The body of a bench electrophoresis cell holds two upright glass sandwiches, 338 x 120 x 7 mm, which close the long sides of an upper buffer trough and stand in lower troughs; each inner plate has a notch 308 mm wide and 15 mm deep, sealed by a U-shaped rubber gasket 5 mm wide and 3.5 mm high. Tap water at 0.5 bar cools the gels from between, through M10 x 1 fittings with 11 x 1.5 mm O-rings on each end's centre line, 24 and 77 mm above the underside, and a separate floor and baffle are bonded in from below. Two M4 contacts stand 164 mm left of centre, 16 mm either side of the long mid-plane and 100 mm up, and must stay dry if the upper trough is overfilled; covers hinge at the ends, 67.5 mm out and 37 mm up. Platinum wires run from the contacts to the floors of the upper and both lower troughs; in each trough a slotted guard, pushed onto three posts 134 mm apart, covers the wire. A lid with sockets for the contacts must not go on the wrong way round. The body rests on a turntable disc 10.5 mm high and, lifted off it, on feet of its own. Users must see the buffer, and 2,000 bodies are needed yearly.

Buffer levels must be visible and the joints watertight, so the troughs and core are one injection moulding in clear polycarbonate. Bonded sheets would add long seams.

The core is open below, so the tool can form the cooling room. A rebate 7 mm high takes the bonded floor, and ribs on the room's walls set the baffle's height. Most walls are about 3 mm, and the glass faces lean 0.6 degrees for draft.

Each gasket groove is 2.5 mm deep, which leaves 1 mm of rubber standing proud. The glass stands on rests 7 mm up, between guides with 0.8 mm of play a side.

Spillways at 119 mm lie 7 mm above the notch's lower edge and lead surplus buffer into the lower troughs. Dams before the contacts rise to 129 mm, and slots drain their wells.

A thread in a 3 mm wall would be weak, so columns inside the room give each fitting about 20 mm of thread. They are cored out between the ports to avoid thick sections.

The model, in CadQuery:

```python
"""Tank body. Two lower troughs, the water-cooled core between them and the upper trough, in one shot. Its threaded holes are drawn tapped, at the thread's full diameter; the mould cores them smaller."""

from math import radians, tan
import cadquery as cq

DRAFT, LEAN = 1, 0.6  # the glass leans inward with the core's draft
WALL = 3
THIN = 2.5
PLAY = 0.3
SIDES = (1, -1)
BASE_W = 91
TANK_X, TANK_W, TANK_R, RIM_H = 180, 70, 2, 44
BAY_X, BAY = 100, 2
FOOT_X, FOOT_W, FOOT_D, FOOT_L = 149, 52, 19, 9.5
FACE_W, REST_H, REST_X = 27, 7, 148.5
TROUGH_X, TROUGH_H, LIP_H, TOWER_H = 150, 86, 108, 123
SILL_H, SPILL_DEPTH, DAM_H, DRAIN_X, DRAIN_WIDTH = 119, 2, 129, 174, 3
PORT_HS, BOSS_D, BOSS_L = (24, 77), 17, 7
STUD_W, STUD_H, STUD_D, STUD_L = 67.5, 37, 4, 3.5
REBATE = 0.8
REBATE_H = 7
BAFFLE_H = 42
BAFFLE_HIGH = 12
COLUMN_X, COLUMN_W = 161.5, 9
POST_X, POST_D, ANODE_W = 134, 3, 50
PLUG_X, PLUG_W, PLUG_H = -164, 16, 100
GASKET_X, GASKET_H, GASKET_R = 161, 99, 10
GROOVE_WIDTH = 5
GROOVE_DEPTH = 2.5
GLASS_X = 169
GLASS_T = 3
GLASS_PLAY = 0.8
GEL_T = 1
STACK = 2 * GLASS_T + GEL_T
TAB_H = 147
NECK_W = 31.5
SHROUD_D = 10
PLUG_THREAD = 4
PLUG_DRILL = 3.3
PLUG_STUD = 8
WIRE_D = 0.3
SLEEVE_D = 1
TAG_T = 0.3
LEAD_H = PLUG_H + TAG_T + WIRE_D / 2
NOTCH_W = 4
NOTCH_H = DAM_H - 1.5
GUARD_HIGH = 8
PORT_THREAD = 10
PORT_L = 27
LAND_D = 11
RING_SEAT_D = 13.4
RING_SEAT_L = 2.3


def slope(angle):
    return tan(radians(angle))


def face_w(h):
    """The core's outer face, on which the glass lies."""
    return FACE_W - (h - REST_H) * slope(LEAN)


def room(h):
    """Half length and half width of the cooling room."""
    return TANK_X - WALL - h * slope(LEAN), face_w(h) - WALL


RIM_W = TANK_W + RIM_H * slope(LEAN)
GUARD_SEATS = [(0, TROUGH_H), (-ANODE_W, WALL), (ANODE_W, WALL)]


def drafted(x0, x1, y0, y1, h0, h1, radius=0, blend=0, taper=LEAN):
    """A block that narrows from its outline at h0 to its far end at h1."""
    way = 1 if h1 > h0 else -1
    outline = cq.Sketch().rect(abs(x1 - x0), abs(y1 - y0))
    if radius:
        outline = outline.vertices().fillet(radius)
    plane = cq.Plane(((x0 + x1) / 2, (y0 + y1) / 2, h0), (1, 0, 0), (0, 0, way))
    block = cq.Workplane(plane).placeSketch(outline).extrude(abs(h1 - h0), taper=taper)
    if blend:
        block = block.faces(">Z" if way > 0 else "<Z").edges().fillet(blend)
    return block


def at_both_ends(part):
    """The part and its copy, half a turn about the tank's middle."""
    return part.union(part.rotate((0, 0, 0), (0, 0, 1), 180))


def port_column():
    """Stands inside the cooling room's end and gives the ports two diameters of thread."""
    column = drafted(COLUMN_X, TANK_X - 1, -COLUMN_W, COLUMN_W, TROUGH_H - 1, PORT_HS[0] - COLUMN_W + 0.5)
    return column.faces("<Z").edges("<Y or >Y").fillet(COLUMN_W - 1)


def column_pocket():
    """Cores the column out between the ports."""
    low, high = PORT_HS
    half = (high - low) / 2
    mouth = (
        cq.Sketch()
        .rect(2 * (COLUMN_W - WALL), 2 * half)
        .push([(0, -half), (0, half)])
        .circle(BOSS_D / 2 + PLAY, mode="s")
        .reset()
        .vertices()
        .fillet(1)
    )
    return (
        cq.Workplane("YZ", origin=(TANK_X, 0, low + half))
        .placeSketch(mouth)
        .extrude(COLUMN_X + WALL - TANK_X, taper=LEAN)
    )


def drains():
    """A slot from each half of each well into the lower trough; the lower electrode leaves by the left pair."""
    low, high = TROUGH_H - PLAY, LEAD_H + 1.5
    slots = (
        cq.Workplane("XZ", origin=(0, -FACE_W, 0))
        .pushPoints([(i * DRAIN_X, (low + high) / 2) for i in SIDES])
        .rect(DRAIN_WIDTH, high - low)
        .extrude(-2 * WALL, taper=DRAFT)
    )
    return at_both_ends(slots)


def gasket_outline(grow):
    """The gasket's line, moved outward by grow and open at the top."""
    low = GASKET_H - REST_H - grow
    return (
        cq.Sketch()
        .push([(0, (low + TAB_H) / 2)])
        .rect(2 * (GASKET_X + grow), TAB_H - low)
        .reset()
        .vertices("<Y")
        .fillet(GASKET_R + grow)
    )


inner_x, inner_w = TANK_X - WALL, face_w(TOWER_H) - 3.6
section = [(TANK_W, 0), (RIM_W, RIM_H), (face_w(RIM_H), RIM_H), (face_w(TOWER_H), TOWER_H)]
body = (
    cq.Workplane("YZ")
    .polyline(section + [(-w, h) for w, h in reversed(section)])
    .close()
    .extrude(TANK_X, both=True)
    .edges("|X")
    .edges("<Z")
    .fillet(TANK_R)
)
for k in SIDES:  # lower troughs, each with a pouring bay
    body = body.cut(drafted(-inner_x, inner_x, k * face_w(RIM_H), k * (RIM_W - WALL), RIM_H, WALL, blend=1))
    for inset in (0, WALL):
        root = TANK_W + REST_H * slope(LEAN) - inset
        bay = (
            cq.Workplane("YZ")
            .polyline([(k * (root - 1), REST_H), (k * root, REST_H), (k * (RIM_W + BAY - inset), RIM_H), (k * (root - 1), RIM_H)])
            .close()
            .extrude(BAY_X, both=True)
            .intersect(drafted(inset - BAY_X, BAY_X - inset, -BASE_W, BASE_W, RIM_H, 0, taper=DRAFT))
        )
        body = body.cut(bay) if inset else body.union(bay)

# upper trough, and a dry well at each end
body = body.cut(drafted(-TROUGH_X, TROUGH_X, -inner_w, inner_w, TOWER_H, TROUGH_H, blend=1))
body = body.cut(drafted(-TROUGH_X, TROUGH_X, -NECK_W, NECK_W, TOWER_H, LIP_H))
for i in SIDES:
    body = body.cut(drafted(i * (TROUGH_X + THIN), i * inner_x, -inner_w, inner_w, TOWER_H, TROUGH_H, 2))

# dams before the wells, a wall between the poles, and ribs that stop a lid put on the wrong way round
for k in SIDES:
    body = body.union(drafted(k * TROUGH_X, k * (TROUGH_X + THIN), -inner_w - 1, inner_w + 1, TOWER_H, DAM_H))
    body = body.union(
        drafted(-PLUG_X - THIN / 2, -PLUG_X + THIN / 2, k * (PLUG_W - SHROUD_D / 2), k * (inner_w + 0.7), TROUGH_H, TOWER_H)
    )
body = body.union(drafted(-inner_x - 1, -TROUGH_X - 1, -THIN / 2, THIN / 2, TROUGH_H, TOWER_H))
body = body.cut(drafted(-DRAIN_X - DRAIN_WIDTH / 2, -DRAIN_X + DRAIN_WIDTH, -THIN, THIN, TOWER_H, LEAD_H - SLEEVE_D))
body = body.cut(drains())

# cooling room, with a rebate for its floor, stop ribs for the baffle and cored port columns
x, w = room(0)
body = body.cut(drafted(-x, x, -w, w, 0, TROUGH_H - WALL, 3, 1))
body = body.cut(drafted(-x - REBATE, x + REBATE, -w - REBATE, w + REBATE, 0, REBATE_H, 3))
w = room(TROUGH_H)[1]
for x in (-116, 0, 116):
    for k in SIDES:
        body = body.union(drafted(x - 1, x + 1, k * (w - 3), k * (w + 1.5), TROUGH_H - WALL + 0.5, BAFFLE_H + BAFFLE_HIGH))
body = body.union(at_both_ends(port_column())).cut(at_both_ends(column_pocket()))
for i in SIDES:
    for k in SIDES:
        body = body.cut(drafted(i * (COLUMN_X + 2), i * (inner_x - 0.7), k * 4.5, k * 6.5, TROUGH_H, TROUGH_H - THIN, 0.5))

# gasket grooves, glass rests and side guides
for k in SIDES:
    seat = cq.Plane((0, -k * FACE_W, REST_H), (k, 0, 0), (0, -k, slope(LEAN)))
    outer, inner = [
        cq.Workplane(seat).placeSketch(gasket_outline(grow)).extrude(GROOVE_DEPTH, both=True)
        for grow in (GROOVE_WIDTH / 2, -GROOVE_WIDTH / 2)
    ]
    body = body.cut(outer.cut(inner))
    # too much buffer spills behind the glass's ears into the lower trough
    spill = (
        cq.Workplane(seat)
        .center(0, (SILL_H - REST_H + TAB_H) / 2)
        .rect(2 * DRAIN_X - DRAIN_WIDTH, TAB_H - SILL_H + REST_H)
        .extrude(SPILL_DEPTH, both=True)
    )
    body = body.cut(spill)
for i in SIDES:
    for k in SIDES:
        body = body.union(drafted(i * REST_X, i * (REST_X + THIN), k * (FACE_W - 1), k * (FACE_W + STACK + 1), WALL, REST_H))
        body = body.union(
            drafted(i * (GLASS_X + GLASS_PLAY), i * (GLASS_X + GLASS_PLAY + WALL), k * (FACE_W - 2), k * (FACE_W + 5), WALL, 20, blend=1.2)
        )

# feet
for i in SIDES:
    for k in SIDES:
        top, down = cq.Vector(i * FOOT_X, k * FOOT_W, 0), cq.Vector(0, 0, -1)
        body = body.union(cq.Solid.makeCone(FOOT_D / 2, FOOT_D / 2 - 1, FOOT_L, top, down))
        body = body.cut(cq.Solid.makeCone(FOOT_D / 2 - THIN - 0.2, FOOT_D / 2 - THIN, FOOT_L, top, down))

# posts for wires and guards, plug bosses, and a notch in which the upper wire is sealed with silicone
for i in (-1, 0, 1):
    for w, h in GUARD_SEATS:
        body = body.union(cq.Solid.makeCone(POST_D / 2, POST_D / 2 - 0.1, GUARD_HIGH, cq.Vector(i * POST_X, w, h)))
for k in SIDES:
    body = body.union(drafted(PLUG_X - 1.5, PLUG_X + 1.5, k * PLUG_W, k * (inner_w + 1), TROUGH_H, PLUG_H))
    body = body.union(cq.Solid.makeCone(4.4, 4.2, PLUG_H - TROUGH_H, cq.Vector(PLUG_X, k * PLUG_W, TROUGH_H)))
    top, down = cq.Vector(PLUG_X, k * PLUG_W, PLUG_H), cq.Vector(0, 0, -1)
    body = body.cut(cq.Solid.makeCylinder(PLUG_DRILL / 2, PLUG_STUD + 4, top, down))
    body = body.cut(cq.Solid.makeCylinder(PLUG_THREAD / 2, PLUG_STUD + 2, top, down))
body = body.cut(drafted(-TROUGH_X - 4, -TROUGH_X + 1, NOTCH_W - 0.6, NOTCH_W + 0.6, DAM_H, NOTCH_H))

# cover studs, and port bosses tapped M10 x 1
for i in SIDES:
    out, inward = cq.Vector(i, 0, 0), cq.Vector(-i, 0, 0)
    for k in SIDES:
        body = body.union(cq.Solid.makeCylinder(STUD_D / 2, STUD_L, cq.Vector(i * TANK_X, k * STUD_W, STUD_H), out))
    for h in PORT_HS:
        mouth = cq.Vector(i * (TANK_X + BOSS_L), 0, h)
        body = body.union(cq.Solid.makeCone(BOSS_D / 2, BOSS_D / 2 + BOSS_L * slope(DRAFT), BOSS_L, mouth, inward))
        body = body.cut(cq.Solid.makeCylinder(RING_SEAT_D / 2, RING_SEAT_L, mouth, inward))
        body = body.cut(cq.Solid.makeCone(RING_SEAT_D / 2 + 0.35, RING_SEAT_D / 2, 0.5, mouth, inward))
        body = body.cut(cq.Solid.makeCylinder((LAND_D + PLAY) / 2, RING_SEAT_L + 1, mouth, inward))
        body = body.cut(cq.Solid.makeCylinder(PORT_THREAD / 2, PORT_L, mouth, inward))

result = body
```
